This is the outer half of a crawler's left side frame, 60 a year; it meets the inner half in a seam on the track's middle plane. Measured back from the idler's axle and up from the ground, it takes six M16 roller bolts 163 mm up, the first at 367 mm and the rest every 345, and three M12 guide bolts 152 mm up, at 55 mm and 76 to either side. Its inner face stands 95 mm from the middle plane, and an end plate closes it at 2,245 mm.

The idler's axle is 296 mm up and slides 60 mm either way. The wheel has a 190 mm flange radius and a 100 mm wide tread, and the chain round it is 120 mm wide. Hands must reach a grease valve at 679 mm, 306 up, which moves back 60, and the oil plug in the idler shaft's end. The whole side frame sees 12 kN m of bending, in mud. The press brake cannot fold deep channels.

A full channel is too deep for the brake, so I fold an L from 10 mm S355: an upright 292 mm high and a top that reaches the middle plane. Two such halves have a section modulus of about 388 cm³, so 12 kN m gives 31 MPa, and under 40 across the hatch and the bolt holes below it. The thickness therefore goes to local loads at the idler and rollers.

The idler stands higher than the frame, so the top is notched 55 mm from the middle, 5 clear of the tread. At the nose the notch widens to 66 mm, because the 120 mm chain comes inside the frame when the idler is right back. The notch ends in 45 mm corners, which lead the idler's side thrust into the root of the fork.

The laser cuts the upright's openings before folding. The notch has to wait: it leaves 50 mm of top beside the bend, and 39 at the nose, where 10 mm plate needs about 56 to stay on an 80 mm die. It is cut by plasma, to a template, after folding. A 170 × 120 mm hatch covers the grease valve over its whole travel, with two M8 threads for a cover. A 140 × 42 mm slot, centred on the axle's middle place, 296 mm up, lets a key reach the oil plug over the idler's whole travel. It ends 70 mm from the middle, 10 beyond the axle at the full 60, so the M12 plug also comes out through it; a 120 mm slot would end level with the axle there and hide half the plug. At the nose 20 mm of plate is left ahead of the slot.

The part in build123d (millimetres):

```python
"""Outer wall left. x counts backward from midway between the axles of idler and sprocket, so the idler's axle is at x = -1265;
y = 0 is the track's middle plane, with outboard toward -y, and z = 0 is the ground."""

from build123d import *

SHOE_FACE, RAIL_FACE = 36, 44  # from the line of the pins
SHOE_T = 8
GROUSER_H = 23
PIN_Z = GROUSER_H + SHOE_T + SHOE_FACE
FRAME_NOSE, FRAME_END, FRAME_BOTTOM, FRAME_TOP = -1355, 980, 120, 412
FRAME_HALF, WALL, BEND_R, NOSE_CLIP = 105, 10, 12, 24
INSIDE = FRAME_HALF - WALL
NOTCH_HALF, NOTCH_END, NOTCH_R = 55, -1018, 45  # the round corners lead the idler's side thrust into the fork's root
MOUTH_HALF, MOUTH_END = 66, -1312  # lets the chain by when the idler is right back
SIGHT_SLOT, SIGHT_AT = (140, 42), (-1265, 296)  # centred on the idler's axle, and 10 longer each way than its travel, for the oil plug
COVER_AT = (-571, 276)
COVER_SCREW, COVER_SCREWS = (8, 14), [(-97, 78), (97, -78)]
HATCH, HATCH_R = (170, 120), 20
GUIDE_X = -1210
GUIDE_BOLT, GUIDE_BOLTS, GUIDE_BOLT_Z = (12, 35), (-76, 0, 76), 152
ROLLER_X = [-898 + 345 * k for k in range(6)]
TREAD_R = 52
ROLLER_Z = PIN_Z + RAIL_FACE + TREAD_R + 0.1
ROLLER_BOLT = (16, 35)
CLEARANCE = {8: 9, 10: 11, 12: 13.5, 14: 15.5, 16: 17.5}


def both_ends(half):
    """Completes half of an outline by mirroring its second coordinate; here that is y, about the track's middle plane."""
    return half + [(r, -z) for r, z in reversed(half)]


def wall_cutouts(hatch):
    """What is cut out of a wall's upright, in the frame's x and z."""
    with BuildSketch() as cuts:
        with Locations(SIGHT_AT):
            SlotOverall(*SIGHT_SLOT)
        with Locations(*[(x, ROLLER_Z) for x in ROLLER_X]):
            Circle(CLEARANCE[ROLLER_BOLT[0]] / 2)
        with Locations(*[(GUIDE_X + x, GUIDE_BOLT_Z) for x in GUIDE_BOLTS]):
            Circle(CLEARANCE[GUIDE_BOLT[0]] / 2)
        Polygon((FRAME_NOSE, FRAME_BOTTOM), (FRAME_NOSE + NOSE_CLIP, FRAME_BOTTOM), (FRAME_NOSE, FRAME_BOTTOM + NOSE_CLIP), align=None)
        if hatch:
            with Locations(COVER_AT):
                RectangleRounded(*HATCH, HATCH_R)
    return cuts.sketch


def cover_threads():
    """x and z of the tapped holes for the access cover."""
    return [(COVER_AT[0] + x, COVER_AT[1] + z) for x, z in COVER_SCREWS]


def notch_mouth():
    flare = MOUTH_HALF - NOTCH_HALF
    with BuildSketch() as mouth:
        Polygon(*reversed(both_ends([(FRAME_NOSE, MOUTH_HALF), (MOUTH_END, MOUTH_HALF), (MOUTH_END + flare, NOTCH_HALF)])), align=None)
    return mouth.sketch


def idler_notch():
    """The opening in the frame's top, in x and y."""
    with BuildSketch() as notch:
        with Locations((FRAME_NOSE, 0)):
            RectangleRounded(2 * (NOTCH_END - FRAME_NOSE), 2 * NOTCH_HALF, NOTCH_R)
        add(notch_mouth())
    return notch.sketch


hatch = True

# Half of a side frame, on the -y side. The channel is too deep for the brake, so two halves meet in a seam under the chain
with BuildPart() as wall:
    with BuildSketch(Plane.YZ.offset(FRAME_NOSE)) as section:
        Polygon((-FRAME_HALF, FRAME_BOTTOM), (-INSIDE, FRAME_BOTTOM), (-INSIDE, FRAME_TOP - WALL), (0, FRAME_TOP - WALL), (0, FRAME_TOP), (-FRAME_HALF, FRAME_TOP), align=None)
        fillet(section.vertices().sort_by_distance((-INSIDE, FRAME_TOP - WALL))[0], BEND_R)
        fillet(section.vertices().sort_by_distance((-FRAME_HALF, FRAME_TOP))[0], BEND_R + WALL)
    extrude(amount=FRAME_END - FRAME_NOSE)
    with BuildSketch(Plane.XZ.offset(INSIDE)):
        add(wall_cutouts(hatch))
        if hatch:
            with Locations(*cover_threads()):
                Circle(COVER_SCREW[0] / 2)
    extrude(amount=WALL, dir=(0, -1, 0), mode=Mode.SUBTRACT)
    with BuildSketch(Plane.XY.offset(FRAME_TOP - WALL)):
        add(idler_notch())
    extrude(amount=WALL, mode=Mode.SUBTRACT)

result = wall.part
```
